The output shaft of a lock's gear motor carries a rack pinion on its free end. Heights in mm from the housing's back:
- plain bushes: bore 2 from 1.2 to 4.2, bore 4 from 10.9 to 13.9; they also take end thrust
- housing hole Ø4.4 up to 14.7
- driving pinion at 5.85 centres: 9 teeth, module 0.3, 20 degrees, shift +0.55, tips Ø3.57, teeth from 7.2 to 11.0; ratio 3.33
- wheel in one piece with that pinion: tips Ø8.26, from 5.7 to 7.2, so it comes within 1.72 of the shaft's axis
- rack pinion from 15.2: its socket, for a 3 mm square with corners on Ø3.96, bottoms at 18.0; an M1.6 x 4 screw reaches down to 14.9

The rack's stop causes a blow of 350 mN m, with 75 N across the shaft at 17.35. Normal speed is 80 rpm, both ways. The rack pinion is pressed on with 600 N, against the shaft's rear end. 500,000 a year.

With 350 mN m arriving as a blow, a wheel pressed onto a shaft could slip, so the two are one piece. Metal injection moulding gives wheel, shoulders and square together. The steel is 16MnCr5, and only the wheel is case-hardened.

The wheel has 30 teeth, 3.2 mm wide, so they see 350 / 4.5 = 78 N. A ring pocket in its back evens the thick section.

The square is the weak place in torsion: 350 / (0.208 × 3³) = 62 MPa, and a few per cent more with the tapped hole, which is low for this steel. The front journal's diameter runs on over the square's corners, so one grinding pass trues the bearing and the pinion's seat.

Both journals are ground 0.04 mm under their bushes. A 2.7 mm neck and a 5.2 mm collar stop 0.1 mm short of the bush ends and take the thrust. The tapped hole is 3.8 mm deep, so the screw can't bottom.

The part in FreeCAD (millimetres):

```python
"""Output shaft."""

import math
import FreeCAD as App
import Part
from FreeCAD import Vector

STEP_Z = 14.7
BACK_WALL = 1.2
LEAD_IN = 0.3
STAGES = [(0.2, 10, 36, 1.0), (0.2, 10, 40, 1.1), (0.2, 10, 40, 1.5), (0.3, 9, 30, 3.2)]
PRESSURE_ANGLE = 20
SHIFT, PINION_ADDENDUM, TIP_CLEARANCE, BACKLASH = 0.55, 1.45, 0.07, 0.05  # the first two in modules
GAP, END_PLAY = 0.3, 0.1  # between wheels and walls, and at each end of a hub
CORING_R, CORING_WIDE, CORING_SHARE = 2.7, 1.0, 0.4  # ring pocket that evens a steel wheel's section
PLATE_T = 0.8
PLATE_SCREW_HEAD_H = 0.4
M_D, M_PITCH = 1.6, 0.35
FRONT_BUSH, REAR_BUSH = (4, 6, 3), (2, 4, 3)
BUSH_LIP = 0.8
JOURNAL_PLAY, NECK_D, COLLAR_D, SQUARE = 0.04, 2.7, 5.2, 3.0
TAP_DEPTH, DRILL_DEPTH, TAP_SINK_D = 3.8, 4.8, 1.9
OUT_WIDE = 4.3
OUT_STAND_OFF = 0.5
RECESS_DEEP = 0.6
OUT_WEB = 0.9
WHEEL_1_Z = BACK_WALL + GAP
WHEEL_2_Z = WHEEL_1_Z + STAGES[0][3] + GAP
PLATE_Z = WHEEL_2_Z + STAGES[1][3] + GAP
MOTOR_Z = PLATE_Z + PLATE_T
WHEEL_3_Z = MOTOR_Z + PLATE_SCREW_HEAD_H + GAP
WHEEL_4_Z = WHEEL_3_Z + STAGES[2][3] + GAP
COLLAR_Z = WHEEL_4_Z + STAGES[3][3]
FRONT_BUSH_Z = STEP_Z - BUSH_LIP - FRONT_BUSH[2]
NECK_Z = BACK_WALL + REAR_BUSH[2] + END_PLAY
SHAFT_FOOT = BACK_WALL + GAP
OUT_Z = STEP_Z + OUT_STAND_OFF
OUT_SEAT = OUT_Z + OUT_WIDE - RECESS_DEEP
SHAFT_TOP = OUT_SEAT - OUT_WEB
CENTRES = [module * (small + large) / 2 for module, small, large, _ in STAGES]


def turned(points):
    """The solid of revolution about z of a profile given by (radius, level) points."""
    corners = [Vector(r, 0, z) for r, z in points]
    profile = Part.Face(Part.makePolygon(corners + corners[:1]))
    return profile.revolve(Vector(0, 0, 0), Vector(0, 0, 1), 360)


def bore(diameter, mouth, floor, lead_in=LEAD_IN):
    """The room of a hole from the level mouth to the level floor, with its lead-in."""
    r, way = diameter / 2, math.copysign(lead_in, floor - mouth)
    return turned([(0, mouth), (r + lead_in, mouth), (r, mouth + way), (r, floor), (0, floor)])


def tooth_outline(module, teeth, shift, tip_r, root_r, thinning=0):
    """Involute teeth with full round roots, the first on +x; shift and thinning are in modules."""
    angle, pitch = math.radians(PRESSURE_ANGLE), 2 * math.pi / teeth
    base_r = module * teeth / 2 * math.cos(angle)
    half = (math.pi / 2 + 2 * shift * math.tan(angle) - thinning) / teeth + math.tan(angle) - angle
    rolls = [math.sqrt((tip_r / base_r) ** 2 - 1) * (k / 7) ** 0.8 for k in range(8)]
    flank = [(base_r * math.hypot(1, roll), half - roll + math.atan(roll)) for roll in rolls]

    def at(r, turn):
        return Vector(r * math.cos(turn), r * math.sin(turn), 0)

    edges = []
    for k in range(teeth):
        middle = k * pitch
        sides = []
        for side in (-1, 1):
            curve = Part.BSplineCurve()
            curve.interpolate([at(r, middle + side * turn) for r, turn in flank])
            sides.append(curve.toShape())
        tip = Part.Arc(at(tip_r, middle - flank[-1][1]), at(tip_r, middle), at(tip_r, middle + flank[-1][1]))
        root = Part.Arc(at(base_r, middle + half), at(root_r, middle + pitch / 2), at(base_r, middle + pitch - half))
        edges += [sides[0], tip.toShape(), sides[1], root.toShape()]
    return Part.Face(Part.Wire(edges))


def tip_radii(stage):
    """Of pinion and wheel; the wheel's tips reach to where the pinion's involute begins."""
    module, small, large, _ = STAGES[stage]
    angle = math.radians(PRESSURE_ANGLE)
    return module * (small / 2 + PINION_ADDENDUM), math.hypot(module * large / 2 * math.cos(angle), CENTRES[stage] * math.sin(angle))


def wheel_teeth(stage, z=0):
    (module, _, teeth, _), (mate_r, tip_r) = STAGES[stage], tip_radii(stage)
    outline = tooth_outline(module, teeth, -SHIFT, tip_r, CENTRES[stage] - mate_r - TIP_CLEARANCE, BACKLASH / module)
    return outline.translated(Vector(0, 0, z))


def end_chamfer(radius, end, way, size=LEAD_IN):
    """What a chamfer takes off teeth or a shaft of that radius, at the level end, which faces up (way 1) or down (-1)."""
    return turned([(radius - size, end), (radius + size, end), (radius + size, end - 2 * way * size)])


def coring(face_z, wide, way=1):
    """The ring pocket in the front face (way 1) or back face (-1) of a wheel of that width."""
    deep = CORING_SHARE * wide
    mouth = CORING_WIDE / 2
    floor = mouth - deep / math.tan(math.radians(80))
    floor_z = face_z - way * deep
    return turned([(CORING_R - mouth, face_z), (CORING_R + mouth, face_z),
                   (CORING_R + floor, floor_z), (CORING_R - floor, floor_z)])


def journals():
    """Diameter and both ends of the rear and of the front journal, which runs on over the corners of the square."""
    return [(REAR_BUSH[0] - JOURNAL_PLAY, SHAFT_FOOT, NECK_Z), (FRONT_BUSH[0] - JOURNAL_PLAY, FRONT_BUSH_Z - END_PLAY, SHAFT_TOP)]


def shaft_blank(stock=0):
    """Shaft and output wheel as they are moulded, with this stock on the journals' radius."""
    (rear_d, _, _), (front_d, collar_top, _) = journals()
    wheel = wheel_teeth(3, WHEEL_4_Z).extrude(Vector(0, 0, STAGES[3][3]))
    wheel = wheel.cut(coring(WHEEL_4_Z, STAGES[3][3], -1))
    cylinders = []
    for diameter, foot, top in ((rear_d + 2 * stock, SHAFT_FOOT, NECK_Z), (NECK_D, NECK_Z, WHEEL_4_Z),
                                (COLLAR_D, COLLAR_Z, collar_top), (front_d + 2 * stock, collar_top, SHAFT_TOP)):
        cylinders.append(Part.makeCylinder(diameter / 2, top - foot, Vector(0, 0, foot)))
    blank = wheel.multiFuse(cylinders).removeSplitter()
    # Drive square of the pinion
    height = SHAFT_TOP - STEP_Z
    around = Part.makeBox(COLLAR_D, COLLAR_D, height, Vector(-COLLAR_D / 2, -COLLAR_D / 2, STEP_Z))
    square = Part.makeBox(SQUARE, SQUARE, height, Vector(-SQUARE / 2, -SQUARE / 2, STEP_Z))
    blank = blank.cut(around.cut(square))
    blank = blank.cut(end_chamfer(front_d / 2, SHAFT_TOP, 1, 2 * LEAD_IN))
    return blank.cut(end_chamfer(rear_d / 2, SHAFT_FOOT, -1))


drill_d = M_D - M_PITCH
shaft = shaft_blank()
# M1.6 hole of the pinion's screw
shaft = shaft.cut(bore(M_D, SHAFT_TOP, SHAFT_TOP - TAP_DEPTH, (TAP_SINK_D - M_D) / 2))
drill_z = SHAFT_TOP - DRILL_DEPTH
shaft = shaft.cut(Part.makeCylinder(drill_d / 2, DRILL_DEPTH, Vector(0, 0, drill_z)))
shaft = shaft.cut(Part.makeCone(0, drill_d / 2, 0.3 * drill_d, Vector(0, 0, drill_z - 0.3 * drill_d)))

result = shaft.removeSplitter()
Part.show(result)
```
